- Fixed axle inside the idle roller of a short conveyor belt; it also tensions the belt.
- Datum: the axle's middle; distances run along it, the same both ways.
- Bearings: two 6003 (17 bore, 10 wide), from 167 to 177. The outer rings turn. The pair needs 0.3 mm of end play in all.
- Side plates: 8 mm thick, inner faces at 187. Each has a level slot 12.1 high and 28 long, in which the axle slides and must not turn.
- Tensioning: an M4 screw in each plate's mid-thickness pulls the axle outward along the slot.
- Load: 440 N from the belt at each bearing, plus 100 N downward from a leaning hand.
- One bearing goes on after the axle is in the roller.
- Indoors, dusty.
- 400 a year.

The axle stands still, so the bearings' inner rings may slide on it. Their seats are 0.012 mm under 17, and the second bearing goes on by hand. Shoulders at 166.85 leave 0.15 mm at each bearing, the 0.3 asked for.

It starts as 20 mm bright bar, whose own surface serves as the middle part and gives shoulders 1.5 mm high. Only the ends are turned. At the bearings the belt bends it with 440 × 19 = 8,400 N mm, or 17 MPa in the 17 mm section, so free-cutting steel is enough.

The ends are 14 mm with two flats 12 apart. In the 12.1 slot they slide but can't turn. Shoulders at 186.8 keep the axle between the plates with 0.2 mm at each side.

An M4 thread runs across each end at 191, the middle of the plate, so the screw pulls straight along the slot. Blackening is finish enough indoors.

The model, in CadQuery:

```python
"""Idler axle."""

import cadquery as cq

LEAD_IN = 0.5
SLIDING = 0.012  # play of the rings that stand: g6 on an axle, H7 in a housing
SIDE_X = 187
SIDE_T = 8
INNER_X = SIDE_X - 0.2
B6003 = (17, 35, 10)
ROLLER_BEARING_END, ROLLER_FLOAT = 177, 0.3
AXLE_SHOULDER = ROLLER_BEARING_END - B6003[2] - ROLLER_FLOAT / 2
SPINDLE_D = 20
SPINDLE_END_D = 14
SPINDLE_FLATS = 12


def both_ends(*corners):
    """Corners for z > 0, followed by their mirror images."""
    return [*corners, *[(d, -z) for d, z in corners[::-1]]]


def turned(*corners):
    """A turned piece, from the corners (diameter, z) of its half section."""
    return cq.Workplane("XZ").polyline([(d / 2, z) for d, z in corners]).close().revolve(360, (0, 0), (0, 1))


SIDES = (1, -1)  # the axle's two ends


def axle_blank():
    """The turned axle. The bearings slide on it, with end play at its inner shoulders."""
    seat, end = B6003[0] - SLIDING, SIDE_X + SIDE_T
    return turned(*both_ends((SPINDLE_D, AXLE_SHOULDER), (seat, AXLE_SHOULDER), (seat, ROLLER_BEARING_END + 1), (B6003[0] - 0.5, ROLLER_BEARING_END + 2),
                             (B6003[0] - 0.5, INNER_X), (SPINDLE_END_D, INNER_X), (SPINDLE_END_D, end - LEAD_IN),
                             (SPINDLE_END_D - 2 * LEAD_IN, end), (0, end)))


def flats():
    """What the flats at the two ends of a roller's axle cut away."""
    return (
        cq.Workplane("YZ")
        .rarray(SPINDLE_FLATS + 10, 2 * (INNER_X + 10), 2, 2)
        .rect(10, 20)
        .extrude(SPINDLE_D, both=True)
    )


cross_holes = (
    cq.Workplane("YZ")
    .pushPoints([(0, side * (SIDE_X + SIDE_T / 2)) for side in SIDES])
    .circle(4 / 2)
    .extrude(SPINDLE_D / 2, both=True)
)

result = axle_blank().cut(flats()).cut(cross_holes)
```
